- A lid for the case round a robot's two circuit boards. Fitters take it off in the yard to reach plugs and fuses.
- Datum: the middle of the case, seen from above.
- The case's rim is 280 × 102 mm outside. A foam gasket of the same outline, 3 mm thick, is glued under the lid, to be squeezed to 2 mm. From it, on the leads' side, hangs half of the foam that seals round the leads; it reaches 10 mm below the lid.
- Four bosses at (±144, ±36) stand 2 mm above the rim, each with an M4 insert.
- Leads rise beside one long side, the nearest 58 mm from the middle. On the other side a body panel stands 67 mm away; with that panel off, the lid comes out that way, between two posts of the frame whose near faces stand 152.5 mm either side of the middle.
- Load: only the gasket's push. The lid must stay flat between screws 288 mm apart.
- Damp air and some drips.
- 100 a year.

The gasket decides this part. A flat sheet held only near its corners would bow between screws 288 mm apart and let the foam open in the middle. So both long edges are folded up 12 mm. Across the 108 mm width that raises the second moment of area from about 30 to 1270 mm⁴, some forty times, with no more thickness.

The sheet is 1.5 mm 5052, laser-cut and bent twice. The folds point up, which leaves the underside plain for the gasket and lets the lid slide out sideways, once it is lifted 12 mm to bring the leads' foam over the rim.

It measures 300 × 108 mm. That covers the rim by 3 mm along the long sides and reaches 6 mm past the screws' centres at the ends, which leaves 2.5 mm to the frame's post at each end. The edge stays about 4 mm clear of the nearest lead. Four 4.5 mm holes take M4 thumb screws, so no tool is needed, and the bosses stop the sheet at the right squeeze.

The part in OpenSCAD (millimetres):

```openscad
// Case lid.

$fn = 96;

eps = 0.01;

CLEAR_4 = 4.5;

SKIN = 1.5;
CASE = [-137, 137, -116, -20];
CASE_TOP = 377;
CASE_RIM = 3;
CASE_LID_SCREWS = [for (x = [-144, 144], y = [-104, -32]) [x, y]];
GASKET_GAP = 2;

// Drawn where it sits in the robot: the middle of the case is at (0, -68), the lid's underside at z = 379.
// Comes off toward the body panel, on the -y side, and lays all plugs and fuses open; its folded edges keep it flat on the gasket.
x = 144 + 6;
y0 = CASE[2] - 2 * CASE_RIM;
y1 = CASE[3] + 2 * CASE_RIM;
z = CASE_TOP + GASKET_GAP;
edge_height = 12;
bend_inner = SKIN;
bend_outer = bend_inner + SKIN;

// Area inside the folded sheet's outer or inner face, with bends of radius r
module trough(r, top) {
    hull()
        for (y = [y0 + bend_outer, y1 - bend_outer])
            translate([y, z + bend_outer]) {
                circle(r);
                translate([-r, 0])
                    square([2 * r, top - z - bend_outer]);
            }
}

module folded() {
    rotate([90, 0, 90])
        linear_extrude(2 * x, center = true)
            difference() {
                trough(bend_outer, z + edge_height);
                trough(bend_inner, z + edge_height + eps);
            }
}

module case_lid() {
    difference() {
        folded();
        for (p = CASE_LID_SCREWS)
            translate([p[0], p[1], z - eps])
                cylinder(d = CLEAR_4, h = SKIN + 2 * eps);
    }
}

case_lid();
```
